- Carries one side of a gantry's swivelling tool head in a ball bearing, and lets the tool's hoses through its middle.
- Datum: floor of a round recess in the swivel body, on the swivel axis; z outward.
- Recess: 78 mm across, 4 deep, with four M3 threads on a 67 mm circle. Its floor opens into the hose room, 56 mm across, which the hub closes.
- Fixed cheek: its inner face is at z 5.
- Bearing 6805: 25 × 37 × 7 mm, from z 5 to 12. Its inner ring turns with the hub; its outer ring floats endwise.
- Hose bush: 17 mm outside, snaps over a length of 13 mm.
- Heads of screws must stay below z 4.
- Radial load up to 1.5 kN; 90 degrees each way at 180 degrees a second.
- Make 60 a year.

The bearing must run true to the recess, so the hub is turned with pilot and bearing seat in one chucking. I choose C45, because a pressed-on inner ring needs a hard-wearing seat.

The flange fills the recess: 77.96 mm across, 4 mm thick. A shoulder of 28.6 mm reaches to z 5, which sets the inner ring level with the cheek and keeps 1 mm between the moving body and the cheek. The seat is 25.012 mm, a light press fit. The hub ends at z 13, as the bush needs, 1 mm beyond the bearing.

The 17 mm bore leaves a 4 mm wall under the bearing. With 1.5 kN acting 3.5 mm from the shoulder, the stress there is about 4 MPa. The flange is loaded harder, because it spans the 56 mm opening: the same load acts 6.5 mm from the middle of its thickness and bends it with 9.75 N m, which gives about 35 MPa beside the shoulder. C45 yields at about 300 MPa, so both hold. Four countersunk M3 screws lie flush in the flange, clear of the cheek. The steel is blackened.

The part in OpenSCAD (millimetres):

```openscad
// Swivel hub.

$fn = 180;

function ring_of(radius, count, start = 0) =
    [for (k = [0 : count - 1]) let (a = start + 360 * k / count) [radius * cos(a), radius * sin(a)]];

eps = 0.01;
CLEAR_M3 = 3.4;  // ISO 273 clearance hole
LEAD_IN = 0.5;
SLOT = 33;
BARREL = 32;
HUB_FLANGE = [78, 4];
HUB_SCREWS = ring_of(33.5, 4, 45);
HUB_BORE = 17;
BEARING = [25, 37, 7];
BEARING_JOURNAL = BEARING[0] + 0.012;
HUB_L = HUB_FLANGE[1] + SLOT - BARREL + BEARING[2] + 1;

// A through hole from z = 0 to the face at z = t, with a countersink of 90 degrees, sink_d across at the face.
module screw_hole(d, t, sink_d, sink_depth) {
    rotate_extrude()
        polygon([
            [0, -eps],
            [d / 2, -eps],
            [d / 2, t - sink_depth],
            [sink_d / 2 + eps, t + eps],
            [0, t + eps]
        ]);
}

// Closes the hose room and runs in the bearing; z = 0 is its inner face.
module swivel_hub() {
    t = HUB_FLANGE[1];
    r = BEARING_JOURNAL / 2;
    bore = HUB_BORE / 2;
    pilot = HUB_FLANGE[0] / 2 - 0.02;
    shoulder = t + SLOT - BARREL;

    difference() {
        rotate_extrude()
            polygon([
                [bore + 2, 0],
                [pilot - LEAD_IN, 0],
                [pilot, LEAD_IN],
                [pilot, t],
                [r + 1.8, t],
                [r + 1.8, shoulder],
                [r, shoulder],
                [r, HUB_L - LEAD_IN],
                [r - LEAD_IN, HUB_L],
                [bore, HUB_L],
                [bore, 2]
            ]);
        for (p = HUB_SCREWS)
            translate(p)
                screw_hole(CLEAR_M3, t, 6.8, 1.7);
    }
}

swivel_hub();
```
